- End stops for a palletizer's lift. Four sit on the column and hold rubber buffers; four sit on the moving carriage and strike them.
- Column face and carriage face are parallel, 59.5 mm apart. Both are steel and can be tapped; the column's wall is 8 mm thick.
- Across, the free lane runs from 57 to 85 mm off the column's centreline, between a toothed wheel and the guide blocks.
- Buffer: 25 mm across, 30 high, with an M6 stud 8 mm long. It must meet a full face.
- Load: about 8 kN along the travel at each block when the carriage creeps into the buffers.
- Dry hall, some oil.
- 480 a year, all positions together.

Both sides can use one block, which makes a single batch of 480 a year; on the carriage the buffer's thread simply stays empty.

It is sawn from bright S235 flat bar, 25 mm wide like the buffer, and fits the 28 mm lane. At 50 mm high it leaves 9.5 mm to the opposite face. The buffer's M6 thread is 32 mm above the seat, so the buffer lands wholly on the block that faces it.

The blow acts 32 mm up and tries to tip the block over its far edge. The length of 66 mm answers that: with M8 screws 20 and 50 mm from the buffer's face, the nearer one takes about 8 kN × 32 / 52 = 5 kN. In shear the two see 8,000 / (2 × 36.6) = 110 MPa even without friction.

The screw heads sink into counterbores. Only the buffer's end is faced, as the sawn far end touches nothing.

The part in build123d (millimetres):

```python
"""Stop block. Its seat is z = 0, the buffer's face y = 0."""

import functools
import math
from build123d import *

G18, G14, G38 = 9.728, 13.157, 16.662  # ISO 228 pipe threads
PITCH = {4: 0.7, 5: 0.8, 6: 1, 8: 1.25, 10: 1.5, 12: 1.75, 16: 2, 20: 2.5, G18: 0.907, G14: 1.337, G38: 1.337}
CORE = {4: 3.3, 5: 4.2, 6: 5, 8: 6.8, 10: 8.5, 12: 10.2, 16: 14, 20: 17.5, G18: 8.8, G14: 11.8, G38: 15}
CLEAR = {4: 4.5, 5: 5.5, 6: 6.6, 8: 9, 10: 11, 12: 13.5, 16: 17.5}
SINK = {6: (11, 7), 8: (14, 9), 10: (18, 11), 12: (20, 13)}  # counterbore: diameter, depth
STOP_W = 25
STOP_L = 66
STOP_H = 50
STOP_SCREWS = (20, 50)
STOP_BUFFER_Z = 32
BUFFER = (25, 30, 6, 8)  # diameter, height, thread, stud


def turned(*points):
    """A solid of revolution about Z through (radius, z) points."""
    with BuildPart() as part:
        with BuildSketch(Plane.XZ):
            Polygon(*points, align=None)
        revolve(axis=Axis.Z)
    return part.part


def drill_depth(thread, depth):
    return depth + math.ceil(2.5 * PITCH[thread])


@functools.cache
def tapped(thread, depth):
    """A blind tapped hole, down from z = 0."""
    core, floor = CORE[thread] / 2, -drill_depth(thread, depth)
    return turned((0, 0), (thread / 2, 0), (thread / 2, -depth), (core, -depth), (core, floor), (0, floor - 0.6 * core))


def on_top(points, z):
    return Locations(*[(x, y, z) for x, y in points])


def facing(origin, normal):
    return Plane(origin, z_dir=normal).location


def counterbore(screw):
    CounterBoreHole(CLEAR[screw] / 2, SINK[screw][0] / 2, SINK[screw][1])


STOP_THREAD_DEPTH = BUFFER[3] + 2

with BuildPart() as part:
    Box(STOP_W, STOP_L, STOP_H, align=(Align.CENTER, Align.MIN, Align.MIN))
    with on_top([(0, s) for s in STOP_SCREWS], STOP_H):
        counterbore(8)
    with Locations(facing((0, 0, STOP_BUFFER_Z), (0, -1, 0))):
        add(tapped(BUFFER[2], STOP_THREAD_DEPTH), mode=Mode.SUBTRACT)

result = part.part
```
